A vertical steel tube, 14 mm in diameter, carries a sensor cable down from a moving platen through our aluminium worktop. It travels 150 mm up and down every cycle. Please design the piece that lines the hole and guides the tube.

Measure from the worktop's top face. The plate is 30 mm thick, with a reamed 18 mm hole right through. The platen's underside comes down to +120 mm. A column sleeve stands beside the hole, its surface 20.5 mm from the hole's axis. The tube is already held at its upper end, so it mustn't be forced sideways. There is no real load, only rubbing, with drips of water and stray hot melt about. There's no room for screws. 40 a year.

Since the tube is fixed above, the guide must be loose enough not to fight it. I bore it 14.5 mm right through, 0.25 mm clear all round. Over a total length of 98 mm that still limits the tube's tilt to about 0.3 degrees.

The lower 28 mm is turned to 17.95 mm for the reamed hole, which leaves a thin film for retaining compound in place of screws, and its end tapers over 1.5 mm to start it. It stops 2 mm short of the worktop's underside. Above that the outside steps up to 22 mm. The ledge sits on the worktop and sets the height without measuring. The collar stands 70 mm high, so the platen stays 50 mm away, and it keeps water on the worktop out of the hole.

Stainless 303 turns easily and stands the wet. One bar, turned and drilled, makes it.

The part in CadQuery (millimetres):

```python
"""Tube guide, drawn upside down: z = 0 is its lower end, the ledge that sits on the worktop's top face is at z = -28, and the collar's top is at z = -98."""

import cadquery as cq

WORKTOP_T = 30
TUBE_D = 14
GUIDE_D, GUIDE_H, GUIDE_SEAT = 22, 70, 18

GUIDE_OUT = [(GUIDE_SEAT / 2 - 0.4, 0), (GUIDE_SEAT / 2 - 0.025, -1.5), (GUIDE_SEAT / 2 - 0.025, 2 - WORKTOP_T), (GUIDE_D / 2, 2 - WORKTOP_T), (GUIDE_D / 2, 2 - WORKTOP_T - GUIDE_H)]
GUIDE_IN = [(TUBE_D / 2 + 0.25, z) for z in (0, GUIDE_OUT[-1][1])]

result = (
    cq.Workplane("XZ")
    .polyline(GUIDE_OUT + GUIDE_IN[::-1])
    .close()
    .revolve(360, (0, 0, 0), (0, 1, 0))
)
```
